Drivers change a servo's torn lead at the trackside, often in mud. This part receives the lead's plug in the end wall of the aluminium case. Depths are from the wall's outer face.
- Opening in the wall: 10.74 x 5.54 mm, corner radius 1.17 mm.
- Plug: 7.6 x 2.6 mm, with 0.6 mm bevels on two corners of one long side. It reaches 7.7 mm deep. Behind it a collar, 8.6 x 4 mm at its front, ends 0.6 mm outside the wall.
- Three 0.64 mm square pins at 2.54 mm pitch enter from behind; their tips are 2.1 mm deep.
- A 0.8 mm rubber mat seals the pins behind the plug.
- A reversed plug must never touch the pins.
- Splashes and vibration; it must insulate the pins from the case.
- 1,500 a year.

It must insulate and have a keyed bore, which suits moulding; glass-filled nylon keeps the thin walls stiff. The mould parts behind the bezel, and one core forms everything the plug touches.

The bore is 7.8 x 2.8 mm at its mouth and tapers by 0.5° for the core. Two 0.7 mm corner keys match the plug's bevels. Their flat tops are 0.3 mm deep and the pins start at 2.1 mm, so a reversed plug stops 1.8 mm short.

A funnel 0.9 mm long guides the plug in. Outside it, a 9.4 x 4.2 mm mouth takes the front of the collar and helps to keep mud out.

The body is 10.5 x 5.3 mm, which leaves 0.12 mm all round for sealant, and the 11.8 x 6.6 mm bezel covers the gap. The bore's floor is 8.5 mm deep, room for the mat behind the plug. Three 1 mm holes in the 0.9 mm back wall clear the square pins' corners.

The model, in FreeCAD:

```python
"""Socket. Along z, with the back of its bezel on z = 0."""

import math

import FreeCAD as App
import Part
from FreeCAD import Vector

EDGE_BREAK = 0.3
BEZEL = (11.8, 6.6)
BEZEL_HIGH = 1.5
BEZEL_CORNER = 1.2
MOUTH, MOUTH_CORNER, MOUTH_DEEP = (9.4, 4.2), 0.6, 0.9
SOCKET_BODY, SOCKET_LONG, SOCKET_CORNER, SOCKET_BACK = (10.5, 5.3), 9.4, 1.05, 0.9
PLUG_ROOM = (7.8, 2.8)
SOCKET_KEY = 0.7
PLUG_PITCH = 2.54
SOCKET_DRAFT = 0.6
BORE_DRAFT = 0.5
FUNNEL = 0.9
DRAFT = 1


def rectangle(size, z):
    x, y = size[0] / 2, size[1] / 2
    return Part.makePolygon([Vector(-x, -y, z), Vector(x, -y, z), Vector(x, y, z), Vector(-x, y, z), Vector(-x, -y, z)])


def rounded_rectangle(size, corner, z):
    x, y = size[0] / 2, size[1] / 2
    a, b = x - corner, y - corner
    m = corner * math.sqrt(0.5)
    edges = [
        Part.LineSegment(Vector(-a, -y, z), Vector(a, -y, z)),
        Part.Arc(Vector(a, -y, z), Vector(a + m, -b - m, z), Vector(x, -b, z)),
        Part.LineSegment(Vector(x, -b, z), Vector(x, b, z)),
        Part.Arc(Vector(x, b, z), Vector(a + m, b + m, z), Vector(a, y, z)),
        Part.LineSegment(Vector(a, y, z), Vector(-a, y, z)),
        Part.Arc(Vector(-a, y, z), Vector(-a - m, b + m, z), Vector(-x, b, z)),
        Part.LineSegment(Vector(-x, b, z), Vector(-x, -b, z)),
        Part.Arc(Vector(-x, -b, z), Vector(-a - m, -b - m, z), Vector(-a, -y, z)),
    ]
    return Part.Wire([edge.toShape() for edge in edges])


def drafted_block(size, corner, height, draft):
    """From z = 0 to height, narrowing on the way"""
    inset = abs(height) * math.tan(math.radians(draft))
    end = (size[0] - 2 * inset, size[1] - 2 * inset)
    return Part.makeLoft([rounded_rectangle(size, corner, 0), rounded_rectangle(end, corner - inset, height)], True, True)


def plug_outline(z, inset=0):
    """Two bevelled corners key the plug"""
    x, y = PLUG_ROOM[0] / 2 - inset, PLUG_ROOM[1] / 2 - inset
    key = SOCKET_KEY - (2 - math.sqrt(2)) * inset
    return Part.makePolygon([
        Vector(-x + key, -y, z),
        Vector(x - key, -y, z),
        Vector(x, -y + key, z),
        Vector(x, y, z),
        Vector(-x, y, z),
        Vector(-x, -y + key, z),
        Vector(-x + key, -y, z),
    ])


def plug_room():
    """The mouth, a funnel that centres the plug, and the keyed bore; a reversed plug stops on the flat tops of the two keys"""
    floor = BEZEL_HIGH - MOUTH_DEEP
    funnel = Part.makeLoft([rectangle(PLUG_ROOM, floor - FUNNEL), rectangle(MOUTH, floor)], True, True)
    mouth = Part.makeBox(MOUTH[0], MOUTH[1], MOUTH_DEEP, Vector(-MOUTH[0] / 2, -MOUTH[1] / 2, floor))
    rounded = Part.Face(rounded_rectangle(MOUTH, MOUTH_CORNER, -SOCKET_LONG)).extrude(Vector(0, 0, 2 * SOCKET_LONG))
    room = funnel.fuse(mouth).removeSplitter().common(rounded)

    bore_deep = SOCKET_LONG - SOCKET_BACK + floor - FUNNEL
    inset = bore_deep * math.tan(math.radians(BORE_DRAFT))
    top = floor - FUNNEL
    bore = Part.makeLoft([plug_outline(top), plug_outline(top - bore_deep, inset)], True, True)
    return room.fuse(bore).removeSplitter()


room = plug_room()
bezel = drafted_block(BEZEL, BEZEL_CORNER, BEZEL_HIGH, DRAFT)
rim = [e for e in bezel.Edges if e.BoundBox.ZMin > BEZEL_HIGH - 0.01]
bezel = bezel.makeFillet(EDGE_BREAK, rim)
body = drafted_block(SOCKET_BODY, SOCKET_CORNER, -SOCKET_LONG, SOCKET_DRAFT)
socket = bezel.fuse(body).removeSplitter().cut(room)
for i in (-1, 0, 1):
    socket = socket.cut(Part.makeCylinder(0.5, SOCKET_LONG, Vector(i * PLUG_PITCH, 0, -SOCKET_LONG)))

result = socket.removeSplitter()
Part.show(result)
```
